In a powered prosthetic ankle, a sliding carriage moves a forked lever through two rollers, one on each side. Each turns on a hardened steel pin of 5.96 mm diameter that stands out from the carriage's flank. Taking that flank as zero, the pin ends at 6.8 mm with a 0.3 mm chamfer, and the lever's aluminium leg lies from 1.1 to 6.8 mm. The leg has an open-ended slot 10.4 mm wide. As the lever swings through 30°, the roller moves about 3 mm along the slot, back and forth at each step. It carries up to 1.43 kN across the slot. Nothing beyond the pin's end may hold it. Grease is renewed only at service, and the workshop needs 100 rollers a year.

The roller turns slowly under a high load with little grease, which suits phosphor bronze on a hardened pin. In the 6 mm bore, 1.43 kN on 6 × 6.1 mm is 39 MPa. The usual needle bearing for a 6 mm pin is 10 mm outside, which leaves at most 0.2 mm for a tread in the slot.

The tread is 10.34 mm across. The 0.06 mm of play lets it roll on one side of the slot without dragging on the other, and keeps the backlash small when the force reverses.

With nothing allowed beyond the pin, the roller is held from inside. A flange of 13.3 mm, too wide for the slot, runs between carriage and leg. It is 0.9 mm thick in a gap of 1.1 mm. The whole roller is 6.7 mm long and so uses nearly all of the pin. Bore and tread are turned in one chucking, which keeps them concentric.

The part in CadQuery (millimetres):

```python
"""Drive roller. z runs outward along the pin from the flange's inner face, which stands 0.1 mm off the carriage's flank.

LEG_OUT and CARRIAGE_Y, the places of the pin's end and of that flank, are measured from the middle plane of the foot.
"""

import cadquery as cq

LEAD_IN = 0.3
LEG_OUT = 24
CARRIAGE_Y = 17.2
PIN_D = 6
ROLLER_D, ROLLER_FLANGE, ROLLER_FLANGE_T, ROLLER_GAP = 10.34, 13.3, 0.9, 0.1

ROLLER_L = LEG_OUT - CARRIAGE_Y - ROLLER_GAP

bore, r = PIN_D / 2, ROLLER_D / 2
roller = (
    cq.Workplane("XZ")
    .polyline([
        (bore, LEAD_IN),
        (bore + LEAD_IN, 0),
        (ROLLER_FLANGE / 2, 0),
        (ROLLER_FLANGE / 2, ROLLER_FLANGE_T),
        (r, ROLLER_FLANGE_T),
        (r, ROLLER_L - LEAD_IN),
        (r - LEAD_IN, ROLLER_L),
        (bore, ROLLER_L),
    ])
    .close()
    .revolve(360, (0, 0), (0, 1))
)

result = roller
```
